When a drone lands, its two legs try to spread, and the units that carry them swing apart below the hub. Two ties, one in front and one behind, are to hold those units together.

Each tie lies flat against the units' side plates and is held by an M3 screw at either end. The screws are 193.6 mm apart, centre to centre; take the midpoint as datum.

Worst case is a 3 g landing at 11 kg. Each leg takes 162 N, 153 mm outboard of its unit's mounting, and the ties act 66 mm below that mounting. Between them they carry 162 × 153 / 66 = 376 N, so 188 N of pull for each. Expect dew and light rain. We build 300 aircraft a year, hence 600 ties.

This is a pure pull between two screws, so a flat strip is enough. I rout it from 2 mm phenolic laminate.

It is 12 mm wide with fully rounded ends. Across a screw hole (12 − 3.1) × 2 = 17.8 mm² is left, and 188 N makes 11 MPa there. The screw bears on the hole's wall with 188 / (3 × 2) = 31 MPa, the highest figure in the part. Beyond the hole 4.4 mm of material keeps the screw from tearing out.

The holes are 3.1 mm, closer than a usual clearance hole for M3. Any play here would have to be taken up by the leg units swinging apart before the tie begins to work.

CAD program (OpenSCAD, mm):

```openscad
// Cross tie. Ties the two leg units together, so that the legs' spreading moments cancel and stay out of the hub.

$fn = 96;
eps = 0.01;

CLOSE_M3 = 3.1;
PLATE = 2;
SKID_X = 242;
LEG_LONG = 334;
LEG_LEAN = 23.5;
PIVOT_X = SKID_X - LEG_LONG * sin(LEG_LEAN);
CROSS_TIE_AT = [-12, 26];
CROSS_TIE_WIDE = 12;

half = PIVOT_X + CROSS_TIE_AT.x;

module holes(places, d) {
    for (p = places)
        translate([p.x, p.y, -eps])
            cylinder(d = d, h = PLATE + 2 * eps);
}

module cross_tie() {
    difference() {
        linear_extrude(PLATE)
            hull()
                for (x = [half, -half])
                    translate([x, 0])
                        circle(d = CROSS_TIE_WIDE);
        holes([[half, 0], [-half, 0]], CLOSE_M3);
    }
}

cross_tie();
```
